We need the left arm of a lifting carriage. It reaches past the column and carries a beam of heated chambers in front and a terminal box behind. Distances run backward from the chamber beam's rear face, where the arm ends.

- Chamber beam: 90 mm high, with two slots 45 mm apart. Half the carriage's weight, at most 142 N, acts 88 mm in front of the joint.
- Cross beam from the column: 90 mm high and 45 mm wide, centred at 176 mm. It butts against the arm's inner face and brings its own two slot anchors, 45 mm apart in height.
- Terminal box: 100 mm long, centred at 400 mm, on the inner face. Two M6 screws 48 mm apart sit 22.5 mm above the arm's middle. With its cable chain it weighs about 5 kg.

The machine's rear frame starts at 510 mm. The arm moves at up to 120 mm/s. Twelve a year are enough.

Everything here attaches to slots, so I saw the arm from 45 x 90 mm slotted profile in 6063-T6, with the long side upright. Its side slots lie 22.5 mm above and below the middle, exactly where the cross beam's anchors and the box's screws need them.

A 45 x 45 profile would have one anchor at the chamber beam, and the beam's weight would pivot about it. Two anchors 45 mm apart take the moment as a pair: 142 N x 88 mm / 45 mm = 278 N each.

At the front end, two 15 mm holes, 35 mm deep and 30 mm from the end, take the anchors' barrels: one from above, one from below. The rear end needs none.

The box ends at 450 mm, so the arm is 460 mm long and ends 50 mm short of the frame. Slot nuts for the box slide in from the open rear end.

The model, in CadQuery:

```python
"""Long arm. The origin is the arm's middle and x points forward: the chamber beam's rear face lies at x = 230."""

import math
import cadquery as cq

P = 45
SLOT, LIP, SLOT_WIDE, SLOT_DEEP = 8.2, 4.5, 20, 12.2
PROFILE_WALL, PROFILE_R, CORE = 2.2, 3, 12
CORNER_VOID = 8
BARREL_D, BARREL_AT, BARREL_DEEP = 15, 30, 35
LONG_ARM_L = 460

# Outline of the 45 x 90 (two cells) profile, the long side upright
half, floor, web = P / 2, P / 2 - SLOT_DEEP, 1.4
rise = half
centres = [(0, -rise), (0, rise)]
slot = [(half, SLOT / 2), (half - LIP, SLOT / 2), (half - LIP, SLOT_WIDE / 2), (floor + web, SLOT_WIDE / 2), (floor, SLOT_WIDE / 2 - web)]
slot = [(u, -v) for u, v in slot] + slot[::-1]
corner = [(half - PROFILE_R + PROFILE_R * math.cos(t), half - PROFILE_R + PROFILE_R * math.sin(t)) for t in map(math.radians, (0, 30, 60, 90))]
side = [(u, v + c) for _, c in centres for u, v in slot] + [(u, v + rise) for u, v in corner]
end = [(-v, u + rise) for u, v in slot + corner]
outline = side + end + [(-u, -v) for u, v in side + end]

outer = half - PROFILE_WALL
void_at = outer - CORNER_VOID / 2

profile = (
    cq.Workplane("YZ")
    .polyline(outline).close()
    .pushPoints([(i * void_at, j * (void_at + rise)) for i in (-1, 1) for j in (-1, 1)])
    .rect(CORNER_VOID, CORNER_VOID)
    .pushPoints([(0, 0)])
    .rect(2 * outer, 2 * floor)
    .pushPoints(centres)
    .circle(CORE / 2)
    .extrude(LONG_ARM_L / 2, both=True)
)

barrel_hole = (
    cq.Workplane("XY", origin=(LONG_ARM_L / 2 - BARREL_AT, 0, P))
    .circle(BARREL_D / 2)
    .extrude(-BARREL_DEEP)
)

result = profile.cut(barrel_hole).cut(barrel_hole.mirror("XY"))
```
